A camera stands above an underwater hull on two side posts, and each post needs a foot that a steel band straps to the hull without drilling through the pressure wall; 40 feet a year, for sea water. The hull is 186 mm across, and the datum is a 4 mm pin that stands 3 mm out of its side under the middle of the 12 mm band: two 7.9 mm ribs that carry the post are welded on, centred 12 mm ahead of and behind the pin and covering 36° of the hull's curve. There is room for 17 mm ahead of the pin, where a lamp's foot begins, 44 mm behind it, and 60° of curve; a push on the camera tries to turn the foot about the pin with 8 N m.

The foot has to spread a band's pull over a round hull, so it is a piece of 3 mm 5052-H32 sheet, cut flat with its hole and rolled to 93 mm inside radius. This alloy rolls and welds well and resists sea water.

It covers 38° of curve, a degree past the ribs at each end for the weld. It is 52 mm long, but the hole isn't in the middle: the lamp's foot allows only 17 mm ahead, so the plate reaches 16 mm forward and 36 mm aft. That leaves the front rib flush with the plate's front edge, with no ledge for a fillet, and only 2 mm between each rib and the band. So the ribs' designer is asked for a 3 mm bevel at 45° along the front rib's lower front edge. It bares 3 mm of the plate, whose own front edge stays square to carry the weld, and is filled and dressed flush, clear of the lamp's foot; the aft rib takes its fillet behind, and the space between the ribs stays free of weld. The model below draws only the plate, without the ribs. The 4.2 mm hole drops over the pin and fixes the place, while the band holds the plate down between the ribs.

The pin alone couldn't stop the 8 N m turn. The curve and the band's grip do: a rolled plate can't twist on a cylinder without climbing on its opposite corners and lifting the band. Each newton of pull in the band presses the plate down with 2 × sin 19° = 0.65 N. Against that the plate climbs 16 × sin 19° = 5.2 mm per radian, and friction of 0.2 at corners 34 mm from the pin adds 6.8 mm of lever, so 8 N m takes 8000 / (0.65 × 12) = 1030 N in the band. It should be drawn to 1.5 kN; a slack band lets the foot turn.

CAD program (build123d, mm):

```python
"""Upright saddle.

The origin is on the hull's axis at the plate's middle, 10 mm aft of the pin; z runs aft, and +y points out through the plate.
The front edge stays square: it carries the weld in the front rib's bevel.
BOW_BAND_Y (the pin) and UPRIGHT_SADDLE_Y (the plate's middle) are both measured aft from one point near the hull's nose.
"""

from build123d import *

SHEET = 3.04
CRADLE_ARC, CRADLE_L = 38, 52
BOW_D = 186
BOW_BAND_Y = 94
LOCATOR_D = 4
UPRIGHT_SADDLE_Y = 104


def arc_section(radius, arc, thick):
    """A rolled strip on a cylinder, centred on +y."""
    with BuildSketch() as strip:
        with BuildLine():
            inner = CenterArc((0, 0), radius, 90 - arc / 2, arc)
            outer = CenterArc((0, 0), radius + thick, 90 - arc / 2, arc)
            Line(inner @ 0, outer @ 0)
            Line(inner @ 1, outer @ 1)
        make_face()
    return strip.sketch


def cradle(radius, arc, length, thick=SHEET):
    with BuildPart() as plate:
        extrude(arc_section(radius, arc, thick), length / 2, both=True)
    return plate.part


def locator_hole(middle):
    """The hole for a locating pin, in a plate whose middle lies so far aft."""
    with BuildSketch() as hole:
        with Locations((0, BOW_BAND_Y - middle)):
            Circle(LOCATOR_D / 2 + 0.1)
    return hole.sketch


hole = locator_hole(UPRIGHT_SADDLE_Y)

with BuildPart() as plate:
    add(cradle(BOW_D / 2, CRADLE_ARC, CRADLE_L))
    extrude(Plane.XZ * hole, BOW_D, both=True, mode=Mode.SUBTRACT)

result = plate.part
```
